This is the removable side of a robot's shoulder fork; it closes the fork once the arm is in. Origin: shoulder axis, in the turret's joint face; x rearward, z up, y outward (a left-handed set), mm.

- Turret threads: M8 at (17, −145), (98, −145); M6 at (20, −106), (88, −106), their heads on bonded seals 11 across. 6 mm dowels, 6 proud, at (20, −122), (88, −122). Underside at z −159.
- Harness port: 32 across at (51, −115).
- Bearing journal: 85 spigot; 102 flange seated at y 9; twelve M3 on 95. It must centre itself in its bearing.
- Cover: seam at y 14, round radius 65 at the origin and 56 at (52, −90). M4 at (−54, 21), (−5, −93), (68, −134), (101, −84), (50, 29).
- Harness clip, M3, at (54, −70); earth, M4, at (76, −53); both seats at y 12.
- A 12 mm stop pin sweeps radius 72.5 about the vertical axis x 50, y −73, 6.5 above the underside.

The bearing pushes 1.7 kN fore and aft. Jets outside, dry under the cover. 800 yearly.

The cheek is a shallow tray: a floor that carries the bearing load, and a rim that carries the cover. I sand cast it in A356 with the joint face up, mill both sides and the underside, and paint it. Sand suits 800 a year, and the tray's bosses come with the core that forms its hollow. It needs that core: the lower wall leans in about 3 mm toward the cover, and would hold a pattern fast.

The floor is 8.5 mm thick, and 9 under the journal, so that the M3 threads end blind and no water follows them in. The journal's hole is 85.2 mm, which lets the journal find its own centre before it is screwed down. A recess round it takes an O-ring, and another surrounds the harness port in the joint face.

The push acts 122 mm above the dowels, which stand 68 apart. If they took it alone, each would see 1.7 × 122/68 = 3.05 kN, or 3.2 with its direct share: 112 MPa of shear in 6 mm steel. The screws' grip comes on top.

The M8 bolts sit outside the cover on bosses 11 mm thick. A 7 mm deep groove in the underside lets the stop pin pass.

The part in CadQuery (millimetres):

```python
"""Near cheek. The origin here is the middle of the robot's foot, on the floor: the brief's origin lies at (-50, -73, 330), and its outward y is -y here."""

import math
import cadquery as cq

SHOULDER_X, SHOULDER_Z = -50, 330  # J2 from the middle of the foot
WALL = 4.0  # links
STOCK = 1.5  # left on cast faces for the mill
RIM = 5.5  # gasket land
LUG = 5.5  # radius of the boss round a cover bolt
PIN_FIT = 0.02  # a dowel's hole is reamed so much under on its tight side and over on its loose side
CORD_DEPTH = 1.15
CORD_WIDTH = 2.0
LEAD = 0.5  # lead-in chamfer of seats
PITCH = {3: 0.5, 4: 0.7}
CLEAR = {6: 6.6, 8: 9.0}
NECK_R = 81
J1_FACE = 171  # the turret's underside
STOP_R = 72.5
STOP_GROOVE = (12.7, 7)  # as wide as a 1/2 inch end mill; depth
FLARE = 0.55  # the turret widens by this for each mm above the base
CHEEK_IN = 73
CHEEK_FLOOR = 80
CHEEK_OUT = 87
CHEEK_PAD = 82  # under the J2 journal, thick enough for blind threads
BARREL_R = 65
CHEEK = [(SHOULDER_X, SHOULDER_Z, BARREL_R), (2, 240, 56)]  # circles x, z, r that the outline runs round
DECK = 240
TURRET_BODY = [(-77, 175, 5), (77, 175, 5), (42, 200, 30), (45, DECK - 9, 8), (-47, DECK - 9, 8), (-41, 200, 30)]
TURRET_BOLTS = [(-104, 351, 94), (-55, 237, 94), (18, 196, 90), (51, 246, 90), (0, 359, 94)]  # x, z, y of the head
CHEEK_BOLTS, CHEEK_BOLT_SEAT = [(-33, 185), (48, 185)], 84
CHEEK_SCREWS = [(-30, 224), (38, 224)]  # under the cover
CHEEK_DOWELS = [(-30, 208), (38, 208)]
CHEEK_PORT = (1, 215, 32)  # the harness leaves the turret here
J2_SEAL = (85, 104, 6)


def polar(r, degrees):
    return r * math.cos(math.radians(degrees)), r * math.sin(math.radians(degrees))


def circle(d, count):
    """Points on a bolt circle; half a step off the first axis."""
    return [polar(d / 2, 180 / count + 360 * k / count) for k in range(count)]


def side(y):
    """The workplane for an outline in x and z; it looks outward, along -y."""
    return cq.Workplane("XZ", origin=(0, y, 0))


CHEEK_CLIP = (4, 260, 85)
CHEEK_EARTH = (26, 277)  # the turret's earth screw, on the level of the cheek's clip and behind it


def hull(circles, y, grow=0.0):
    """The outline at y that runs round these circles (x, z, r), which stand in anticlockwise order."""
    turns = []
    for (u0, v0, r0), (u1, v1, r1) in zip(circles, circles[1:] + circles[:1]):
        length = math.hypot(u1 - u0, v1 - v0)
        turns.append(math.atan2(v1 - v0, u1 - u0) - math.acos((r0 - r1) / length))

    def on(ring, t):
        u, v, r = ring
        return u + (r + grow) * math.cos(t), v + (r + grow) * math.sin(t)

    outline = side(y).moveTo(*on(circles[0], turns[-1]))
    for k, ring in enumerate(circles):
        sweep_angle = (turns[k] - turns[k - 1]) % (2 * math.pi)
        if k:
            outline = outline.lineTo(*on(ring, turns[k - 1]))
        outline = outline.threePointArc(on(ring, turns[k] - sweep_angle / 2), on(ring, turns[k]))
    return outline.close()


def lofted(circles, rows):
    """A ruled body through the outline at each y, grown by so much."""
    return cq.Workplane(obj=cq.Solid.makeLoft([hull(circles, y, grow).val() for y, grow in rows], True))


def rods(points, y, d, length):
    """Round bosses or holes that start at y and run outward."""
    return side(y).pushPoints([p[:2] for p in points]).circle(d / 2).extrude(length)


def spun(profile):
    """A body of revolution about z, from its half section (r, z)."""
    return cq.Workplane("XZ").polyline(profile).close().revolve(360, (0, 0, 0), (0, 1, 0))


def revolved(profile, points, y):
    """Bodies of revolution at these points; their half section (r, height) counts outward from y."""
    return side(y).pushPoints([p[:2] for p in points]).eachpoint(spun(profile).val(), True)


def tapped(points, y, m, depth):
    """Tapped holes: full thread to depth and drilled two pitches deeper."""
    r = round(m - PITCH[m] + 0.01, 1) / 2
    drilled = depth + 2 * PITCH[m]
    tip = r / math.tan(math.radians(70))
    return revolved([(0, -drilled - tip), (r, -drilled), (r, -depth), (m / 2, -depth), (m / 2, 0.2), (0, 0.2)], points, y)


def flare(inset=0.0):
    """The cone that the turret, its cheeks and their covers widen along."""
    r = NECK_R - inset * math.hypot(1, FLARE)
    return spun([(0, J1_FACE - 10), (r - 10 * FLARE, J1_FACE - 10), (r + 250 * FLARE, J1_FACE + 250), (0, J1_FACE + 250)])


SHOULDER = (SHOULDER_X, SHOULDER_Z)
J2_JOURNAL = (102, 95, 12)  # flange diameter, bolt circle, screws
CHEEK_ORING = (36, 2.5)  # round the harness port

# The turret's flank with its cheek
boss_length = CHEEK_BOLT_SEAT + STOCK - 50
boss_end = 9 - boss_length * math.tan(math.radians(1.5))
form = (
    lofted(TURRET_BODY, [(0, 1.6), (-CHEEK_IN - 2, 0.2), (-CHEEK_OUT + 3, -4)])
    .union(lofted(CHEEK, [(-CHEEK_IN + STOCK, 0.3), (-CHEEK_OUT - STOCK, 0)]))
    .intersect(flare())
    .union(revolved([(0, 0), (9, 0), (boss_end, boss_length), (0, boss_length)], CHEEK_BOLTS, -50))
)

# The hollow of the cheek, under its cover, with the bosses and pads that stand in it
room = (
    hull(CHEEK, -CHEEK_FLOOR - STOCK, -RIM)
    .extrude(CHEEK_OUT + 6 - CHEEK_FLOOR - STOCK)
    .intersect(flare(WALL))
    .cut(rods(TURRET_BOLTS, -CHEEK_IN, 2 * LUG, 30))
    .cut(rods([CHEEK_CLIP, CHEEK_EARTH], -CHEEK_IN, 12, CHEEK_CLIP[2] - CHEEK_IN))
    .cut(rods([SHOULDER], -CHEEK_IN, J2_JOURNAL[0], CHEEK_PAD - CHEEK_IN))
    .cut(rods(CHEEK_DOWELS, -CHEEK_IN, 13, 11))
)

# Milled inner, outer and under faces
milled = cq.Workplane("XY").box(220, CHEEK_OUT - CHEEK_IN, 240, centered=(True, False, False)).translate((-15, -CHEEK_OUT, J1_FACE))
part = form.intersect(milled).cut(room)

# Holes from the inner face
pin_r = (6 + PIN_FIT) / 2
pin_tip = pin_r / math.tan(math.radians(70))
part = (
    part.cut(rods([CHEEK_PORT], -CHEEK_IN, CHEEK_ORING[0] + 2 * CHEEK_ORING[1], 2))
    .cut(rods([CHEEK_PORT], -CHEEK_IN, CHEEK_PORT[2], CHEEK_FLOOR - CHEEK_IN + 2))
    .cut(rods(CHEEK_BOLTS, -CHEEK_IN, CLEAR[8], 15))
    .cut(rods(CHEEK_SCREWS, -CHEEK_IN, CLEAR[6], 10))
    .cut(revolved([(0, -0.2), (pin_r, -0.2), (pin_r, 7), (0, 7 + pin_tip)], CHEEK_DOWELS, -CHEEK_IN))
)

# The bore for the J2 journal, with a lead-in and the recess for its O-ring
seal_r = (J2_SEAL[0] + 0.2) / 2  # the journal centres itself in its bearing, and is then screwed down
bore = [
    (0, -(CHEEK_PAD - CHEEK_IN + 1)),
    (seal_r, -(CHEEK_PAD - CHEEK_IN + 1)),
    (seal_r, -CORD_DEPTH - LEAD),
    (seal_r + LEAD, -CORD_DEPTH),
    (seal_r + CORD_WIDTH, -CORD_DEPTH),
    (seal_r + CORD_WIDTH, 0.5),
    (0, 0.5),
]
journal_screws = [(SHOULDER_X + u, SHOULDER_Z + v) for u, v in circle(*J2_JOURNAL[1:])]

# Seats and threads from outside
part = (
    part.cut(revolved(bore, [SHOULDER], -CHEEK_PAD))
    .cut(tapped(journal_screws, -CHEEK_PAD, 3, 5))
    .cut(tapped(TURRET_BOLTS, -CHEEK_OUT, 4, 9))
    .cut(rods(CHEEK_BOLTS, -CHEEK_BOLT_SEAT, 17, 10))
    .cut(rods(CHEEK_SCREWS, -CHEEK_FLOOR, 13, 8))
    .cut(rods([CHEEK_PORT], -CHEEK_FLOOR, CHEEK_PORT[2] + 5, 3))
    .cut(tapped([CHEEK_EARTH], -CHEEK_CLIP[2], 4, 6.5))
    .cut(tapped([CHEEK_CLIP], -CHEEK_CLIP[2], 3, 7))
)

# The groove for the J1 stop, in the underside
groove = (
    cq.Workplane("XY", origin=(0, 0, J1_FACE))
    .circle(STOP_R + STOP_GROOVE[0] / 2)
    .circle(STOP_R - STOP_GROOVE[0] / 2)
    .extrude(STOP_GROOVE[1])
)

result = part.cut(groove)
```
